- Upright pivot of a swinging arm that holds a looper over a needle. The arm must return to exactly the same place.
- Datum: post's axis; z from the table top; mm.
- Below: turns in a socket of 30.05 bore, with its floor at z 14.8 and its rim at z 102.
- Above: a collar of 29.95 bore presses over the top 28 mm, up to z 348.
- Inside: a 13 mm shaft turns at up to 1,800 rpm.
- At z 71, from +x: a hand wheel's 90° cone locks the post and sets its angle.
- At z 52, from +y: a switch's 4 mm ball-ended plunger drops in 1 mm when the arm is home.
- At z 30, from +y: a fixed M6 screw limits the swing to −1° and +28°, clockwise seen from above.
- Load: 60 N upward, 210 mm from the axis.
- Quantity: 60 a year.

Stiffness matters here, since any lean shows at the looper. Tube of 30 mm with a 5 mm wall has a second moment of 31,900 mm⁴. Under 60 N the looper rises about 12,600 × 246 / (210,000 × 31,900) × 210 = 0.1 mm. The 20 mm bore leaves 3.5 mm all round the shaft.

C45 tube is sawn, faced at both ends to 333 mm, drilled in a jig with its lower end against a stop, then ground and chromed, because it turns in its socket.

Three holes do the rest:
- A 6 mm hole, countersunk to 9 mm, seats the cone all round, so that tightening the wheel sets the post's angle and height, and presses it against the socket's far side, which takes up the 0.05 mm of play. The post then hangs 0.2 mm off the socket's floor, so the hole must lie 56 ± 0.1 mm from the lower end.
- A 3 mm hole with a small lead-in takes the plunger's tip.
- A 13.2 mm hole round the 6 mm stop screw allows just 29° of swing. It sits 13.5° off the screw's line, so that nearly all the swing goes one way.

CAD program (CadQuery, mm):

```python
"""Post."""

import math
import cadquery as cq

LEAD_IN = 0.5
BASE_T = 15
POST_D = 30
POST_WALL = 5
POST_TOP = 348
WHEEL_Z = 71
INDEX_D = 6
INDEX_SINK = 1.5
ARM_SWING, SWING_STOP, SWING_STOP_Z = (-1, 28), (6, 16), 30  # a set screw stands in a larger hole of the post
ARM_SWITCH_Z = 52
PLUNGER_D = 4


def bore(z, angle, d, depth, lead=LEAD_IN):
    """A seat with a lead-in, into the post at that height and angle from +x."""
    return (
        cq.Workplane("XY", origin=(POST_D / 2, 0, z))
        .polyline([(0, 0), (0, d / 2 + lead), (-lead, d / 2), (-depth, d / 2), (-depth, 0)])
        .close()
        .revolve(360, (0, 0), (1, 0))
        .rotate((0, 0, 0), (0, 0, 1), angle)
    )


post = (
    cq.Workplane("XY", origin=(0, 0, BASE_T))
    .circle(POST_D / 2)
    .circle(POST_D / 2 - POST_WALL)
    .extrude(POST_TOP - BASE_T)
)
post = post.cut(bore(WHEEL_Z, 0, INDEX_D, POST_WALL + 1, INDEX_SINK))  # the hand wheel's cone seats all round, and brings the arm back over the needle
post = post.cut(bore(ARM_SWITCH_Z, 90, PLUNGER_D - 1, POST_WALL + 1))
half = math.radians(ARM_SWING[1] - ARM_SWING[0]) / 2 + math.asin(SWING_STOP[0] / POST_D)
post = post.cut(
    cq.Workplane("XZ", origin=(0, POST_D / 2, SWING_STOP_Z))
    .circle(round(POST_D * math.sin(half), 1) / 2)
    .extrude(2 * POST_WALL)
    .rotate((0, 0, 0), (0, 0, 1), sum(ARM_SWING) / 2)
)

result = post
```
